In a 250 A transfer switch, a pole closes when blades bridge two fixed tongues. Six blades share the current, three on each face of the tongues. Design one blade; all are alike.

Datum: the middle of the blade's length, on its contact face.

- The tongues begin 17 mm to either side of the middle. The blade slides onto them sideways.
- Three blades stand side by side in a pocket 9.5 mm wide.
- A steel plate, 37.6 mm long and 2 mm thick, lies across the backs of all three. Ears on its sides hold it endwise in the pocket. A spring presses on it with 54 N, 1 mm off the middle. Each blade must get a third, and none may slide out of the pocket, which is open at both ends.
- Arc splitters, U-shaped plates, straddle the blades' path at both ends. Their yokes stand 25 mm from the middle; their legs begin at 15 mm and pass behind the blade's back, 9.5 mm from the contact face.
- 42 A each in service, 5.7 kA peak in a fault; at most 3.5 A/mm².
- 432,000 a year.

At 432,000 a year the blade should be one press stroke, so everything it does is in its outline: 3 mm copper strip, standing on edge, with the blanked edge as contact face. It is tumbled and silvered.

Its body is 4.5 mm high: 13.5 mm² and 3.1 A/mm². At 44 mm long it overlaps each tongue by 5 mm and stays 3 mm short of the splitters' yokes.

The back has a hump 0.3 mm high, 3 mm off the middle. The middle blade of a pack is turned end for end, so the plate rests on three points that form a triangle, with the spring over their centre. Each blade then takes 18 N, which splits into about 10 and 8 N at its two ends.

Horns at both ends, 3 mm long and 1.8 mm high, stand 38 mm apart. The plate lies between them with 0.2 mm to spare at each end, and so keeps the blade from sliding out. The horns' tops, 6.3 mm from the contact face, clear the splitters' legs by 3.2 mm.

The part in OpenSCAD (millimetres):

```openscad
// Blade. Three stand on edge in a pack, with their contact faces at y = 0. The middle one is turned end for end.
//
// The pinch plate lies between their horns and on their three humps, so that each blade takes a third of the spring.

$fn = 96;

BLADE_T = 3;
BLADE_H = 4.5;
BLADE_HALF = 22;
BLADE_R = 0.6;
// on a blade's back
HORN_W = 3;
HORN_H = 1.8;
HUMP_Y = 3;
HUMP_H = 0.3;
HUMP_R = 6;

horn = BLADE_HALF - HORN_W;

module rect(x0, x1, y0, y1) {
    translate([x0, y0]) square([x1 - x0, y1 - y0]);
}

// A profile with its sharp corners rounded, inner and outer.
module eased(r) {
    offset(r = r) offset(delta = -r)
        offset(r = -r) offset(delta = r)
            children();
}

module blank() {
    difference() {
        rect(-BLADE_HALF, BLADE_HALF, 0, BLADE_H + HORN_H);
        rect(-horn, horn, BLADE_H, 2 * BLADE_H);
    }
}

module hump() {
    intersection() {
        translate([HUMP_Y, BLADE_H + HUMP_H - HUMP_R]) circle(HUMP_R, $fn = 192);
        rect(-horn, horn, BLADE_H / 2, 2 * BLADE_H);
    }
}

module blade() {
    linear_extrude(BLADE_T, center = true)
        eased(BLADE_R) {
            blank();
            hump();
        }
}

blade();
```
